This part joins a cabinet's tilting front to the shoe rack behind it and carries both on a pivot, at the right-hand end; 60,000 a year. Datum: the pivot axis, x back, y up, flap shut, in mm.

- Front: inner face at x = −26, piloted for 3.5 mm screws at y = −36, 136 and 158, 9 in from the rack boards' ends.
- Three 12 mm boards end here, given by their rear edge's middle, width, slope, and end pilot from that edge: divider (76, 123), 140, falling 17° off upright, 29; rear board (164, 38), 155, 35°, 75; toe board (64, −102), 90, rising forwards at 20°, 45.
- Pivot: a 16 mm acetal journal. Its foot stands 9.5 off the cabinet's side, which is 18 from the boards' ends.
- Stop: a 10 mm peg at (0, 185), reaching 6 past the boards' ends; its base is 6 high. It limits travel to 71°, and a dropped flap hits it with 520 N.

So many angled seats in one part call for a moulding. ABS is tough enough for knocks, and 60,000 a year repays the tool.

The body is a fan with a 3 mm web, stiffened by a lip outside and a flange inside. Windows between the spokes save plastic. Ribs 2 mm thick and 5 mm high form 12.6 mm channels, so each board slides in and is screwed through the web.

The rim, at 176 mm radius, passes 4 mm under the peg. A nose at its front end stops the flap shut, and a horn at the rear stops it at 71°. The horn takes the drop, so its face is 10 mm high, with a cross rib behind it and an R8 root. It still clears the stop's base by 2 mm.

The hub is 8 mm long, which leaves 0.5 mm to the journal's foot, and has 0.3 mm of play. Three 4 mm tabs with sloping cheeks take the front's screws. Their holes lie across the mould's pull and need side cores.

The part in FreeCAD (millimetres):

```python
"""Right bracket."""

import FreeCAD as App
import Part
from FreeCAD import Vector
from math import asin, cos, degrees, hypot, radians, sin, tan

T = 16
PIVOT_Y = 42
SWING = 71
RACK_T = 12
# width; free edge; degrees from upright; screw from that edge
DIVIDER = (140, (76, 123), 17, 29)
REAR = (155, (164, 38), 35, 75)
TOE = (90, (64, -102), 110, 45)
SLATS = (DIVIDER, REAR, TOE)
PEG_R = 185
PEG_D = 10
WEB, LIP, RIB, RIB_H, SLAT_PLAY, DRAFT, ROOT_R = 3, 2, 2, 5, 0.6, 1, 0.6
FOOT, HEEL = T - PIVOT_Y, -111  # the edge on the flap, and the blunt lowest corner
RIM_R, TIP_R, RIM_W, FOOT_W = 176, 195, 21, 18
REAR_MARGIN, TOE_MARGIN, WINDOW_MARGIN = 14, 9, 19  # from a board's middle to the outline, and to a window
SPOKE_W, WINDOW_R, SPOKE_R, CORNER_R = 44, 5, 15, 3
CROSS_SPOKE_W, CROSS_SPOKE_Y, CROSS_SPOKE_LEAN = 54, 4, -13
NOSE = -PEG_D / 2
HORN_ANGLE = 90 - degrees(asin(PEG_D / 2 / PEG_R)) - SWING
HORN_ROOT_R, HORN_H, HORN_FLAT, HORN_REACH = 8, 10, 24, 60  # the lip rises round the horn to a wide striking face
EYE_R, EYE_ANGLE, EYE_D = 165, 25, 6
TABS, TAB_W, TAB_H, TAB_T, TAB_CHEEK, TAB_HOLE = (-36, 136, 158), 16, 24, 4, 17, 9
HUB_D, HUB_L = 22, 8
BUSH_D = 16
BUSH_PLAY = 0.3
FINE_DRAFT = 0.5
SCREW_D = 3.5
SCREW_CLEAR = 3.8


def place(x, y, angle=0):
    """A placement at a point of the plate, turned about z."""
    return App.Placement(Vector(x, y, 0), App.Rotation(Vector(0, 0, 1), angle))


def seat(slat, x=0, y=0):
    """The middle of a rack board's free edge, or a point x, y from it; the board runs from there along -y."""
    _, edge, lean, _ = slat
    return place(*edge, -lean) * place(x, y)


def polar(r, angle):
    return (r * cos(radians(angle)), r * sin(radians(angle)))


def tapered(d, length, draft=FINE_DRAFT):
    """What a draft leaves of a diameter."""
    return d - 2 * length * tan(radians(draft))


def block(middle, width, height, length, draft=0):
    """A rectangular block that runs along z by length, up or down, and narrows by the draft."""

    def rectangle(w, h, z):
        corners = ((-1, -1), (1, -1), (1, 1), (-1, 1), (-1, -1))
        return Part.makePolygon([Vector(x * w / 2, y * h / 2, z) for x, y in corners])

    end = rectangle(tapered(width, abs(length), draft), tapered(height, abs(length), draft), length)
    solid = Part.makeLoft([rectangle(width, height, 0), end], True, True)
    solid.Placement = middle
    return solid


def pocket(middle, width, height, depth, draft):
    """A rectangular pocket below the plate, drafted so that it widens downwards."""
    return block(middle, width, height, -depth, -draft)


def channel(slat, lead):
    """The block round a board, which runs on by lead past the free edge."""
    length = slat[0] + RIB + lead
    return block(seat(slat, 0, lead - length / 2), slot + 2 * RIB, length, -RIB_H, DRAFT)


def inset(wire, d):
    """A wire, drawn in by d."""
    return Part.Face(wire).makeOffset2D(-d).Wires[0]


def drafted(wire, length, draft):
    """A prism on a wire that runs along z by length, up or down, and narrows by the draft."""
    end = inset(wire, abs(length) * tan(radians(draft))).translated(Vector(0, 0, length))
    return Part.makeLoft([wire, end], True, True)


def rounded(plate, r, corner, corner_r):
    """The wires round the underside of a plate, with corners of radius r, but corner_r at the one nearest to corner."""

    def distance(edge):
        return edge.CenterOfMass.distanceToPoint(corner)

    uprights = sorted((e for e in plate.Edges if e.BoundBox.ZLength > WEB / 2), key=distance)
    plate = plate.makeFillet(r, uprights[1:])
    plate = plate.makeFillet(corner_r, [min(plate.Edges, key=distance)])
    return [f.OuterWire for f in plate.Faces if f.BoundBox.ZMax < WEB / 2]


def edges_at(shape, z, reach):
    """The edges that lie at height z, within reach of the pivot."""
    return [
        e for e in shape.Edges if all(abs(v.Z - z) < 0.1 and hypot(v.X, v.Y) < reach for v in e.Vertexes)
    ]


far = 3 * TIP_R
slot, horn = RACK_T + SLAT_PLAY, polar(TIP_R, HORN_ANGLE)

# Fan with its horn and nose, recessed on the outside so that a lip stiffens the edge
root = Vector(*polar(RIM_R, HORN_ANGLE))
gap = Part.Face(
    Part.makePolygon(
        [Vector(0, 0), Vector(*polar(far, HORN_ANGLE)), Vector(NOSE, far), Vector(NOSE, 0), Vector(0, 0)]
    )
).extrude(Vector(0, 0, WEB))
fan = Part.makeCylinder(TIP_R, WEB).cut(gap.cut(Part.makeCylinder(RIM_R, WEB)))
for middle in (
    place(FOOT - far / 2, 0),
    place(0, HEEL - far / 2),
    seat(REAR, REAR_MARGIN + far / 2),
    seat(TOE, TOE_MARGIN + far / 2),
):
    fan = fan.cut(block(middle, far, far, WEB))
outline = rounded(fan, CORNER_R, root, HORN_ROOT_R)[0]

recess = drafted(inset(outline, RIB), HORN_H, -DRAFT).translated(Vector(0, 0, WEB))
lip_profile = [
    (HORN_FLAT, HORN_H),
    (HORN_REACH, WEB + LIP),
    (far, WEB + LIP),
    (far, HORN_H),
    (HORN_FLAT, HORN_H),
]
lip_top = Part.Face(Part.makePolygon([Vector(horn[0] + x, horn[1], z) for x, z in lip_profile])).revolve(
    Vector(*horn), Vector(0, 0, 1), 360
)
bracket = drafted(outline, HORN_H, DRAFT).cut(recess).cut(lip_top)
bracket = bracket.makeFillet(ROOT_R, edges_at(bracket, WEB, far))

# Hub
hub = Part.makeCone(
    HUB_D / 2, tapered(HUB_D, HUB_L - WEB, DRAFT) / 2, HUB_L - WEB, Vector(0, 0, WEB)
)
hub_reach, bush_reach = HUB_D / 2 + 1, BUSH_D / 2 + 1
bracket = bracket.fuse(hub)
bracket = bracket.makeFillet(WEB / 2, edges_at(bracket, WEB, hub_reach))
bracket = bracket.cut(
    Part.makeCone(tapered(BUSH_D + BUSH_PLAY, HUB_L) / 2, (BUSH_D + BUSH_PLAY) / 2, HUB_L)
)
# leads the bush in, and clears its root radius
bracket = bracket.makeChamfer(ROOT_R, edges_at(bracket, HUB_L, bush_reach))

# A rib across the horn backs the face that strikes the peg
horn_rib = (
    block(place(*polar(PEG_R, HORN_ANGLE), HORN_ANGLE), WEB, 2 * HORN_REACH, HORN_H - WEB, DRAFT)
    .translated(Vector(0, 0, WEB))
    .common(Part.Face(inset(outline, RIB / 2)).extrude(Vector(0, 0, HORN_H)))
)
bracket = bracket.fuse(horn_rib)

# Inner face: a flange along the rim, and a channel for each board; the rear board's runs on up the horn
below = Vector(0, 0, -RIB_H)
hollow = Part.makeCone(
    tapered(2 * (RIM_R - RIB), -RIB_H, DRAFT) / 2, RIM_R - RIB, RIB_H, below
).cut(channel(DIVIDER, far))
flange = (
    Part.makeCone(tapered(2 * RIM_R, RIB_H, DRAFT) / 2, RIM_R, RIB_H, below)
    .cut(hollow)
    .common(block(place(FOOT + far / 2, HEEL + far / 2), far, far, -RIB_H, DRAFT))
    .cut(block(seat(REAR, far / 2), far, 2 * far, -RIB_H))
    .fuse(channel(REAR, far).common(drafted(outline, -RIB_H, DRAFT)))
    .fuse(channel(TOE, 0))
)
for slat in SLATS:
    flange = flange.cut(pocket(seat(slat, 0, far / 2 - slat[0]), slot, far, RIB_H, DRAFT))
bracket = bracket.fuse(flange)

# Screw tabs with sloping cheeks; their backs lie flat on the flap
slope_profile = [
    (FOOT + TAB_T + 1, -TAB_H),
    (FOOT + TAB_CHEEK, -TAB_H),
    (FOOT + TAB_CHEEK, -RIB_H - 1),
    (FOOT + TAB_T + 1, -TAB_H),
]
slope = Part.Face(Part.makePolygon([Vector(x, -far, z) for x, z in slope_profile])).extrude(
    Vector(0, 2 * far, 0)
)
flap = Part.makeBox(T, far, far, Vector(FOOT - T, -far / 2, -far / 2))
for y in TABS:
    tab = block(
        place(FOOT + (TAB_CHEEK - 1) / 2, y), TAB_CHEEK + 1, TAB_W, -TAB_H, FINE_DRAFT
    )
    middle = place(FOOT + TAB_T + TAB_CHEEK / 2, y)
    tab = tab.cut(pocket(middle, TAB_CHEEK, TAB_W - 2 * WEB, TAB_H, FINE_DRAFT))
    tab_hole = Part.makeCylinder(SCREW_CLEAR / 2, TAB_T, Vector(FOOT, y, -TAB_HOLE), Vector(1, 0, 0))
    bracket = bracket.fuse(tab.cut(slope).cut(flap).cut(tab_hole))

# Windows between the spokes, an eye by the horn, and a screw hole in each channel
blend = seat(DIVIDER, SPOKE_W - WINDOW_MARGIN).Base
openings = Part.makeCylinder(RIM_R - RIM_W, WEB)
for middle, width, height in (
    (place(FOOT + FOOT_W - far / 2, 0), far, far),
    (seat(REAR, far / 2 - WINDOW_MARGIN), far, far),
    (seat(TOE, far / 2 - WINDOW_MARGIN), far, far),
    (seat(DIVIDER, SPOKE_W / 2 - WINDOW_MARGIN), SPOKE_W, far),
    (place(0, CROSS_SPOKE_Y, CROSS_SPOKE_LEAN), far, CROSS_SPOKE_W),
):
    openings = openings.cut(block(middle, width, height, WEB))
for window in rounded(openings, WINDOW_R, blend, SPOKE_R):
    bracket = bracket.cut(drafted(window, WEB, -DRAFT))
bracket = bracket.cut(
    Part.makeCone(EYE_D / 2, tapered(EYE_D, WEB, -DRAFT) / 2, WEB, Vector(*polar(EYE_R, EYE_ANGLE)))
)
for slat in SLATS:
    screw = seat(slat, 0, -slat[3]).Base
    bracket = bracket.cut(Part.makeCylinder(SCREW_CLEAR / 2, WEB, screw))
    bracket = bracket.cut(Part.makeCone(0, SCREW_D, SCREW_D, screw + Vector(0, 0, WEB - SCREW_D)))

result = bracket.removeSplitter()
Part.show(result)
```
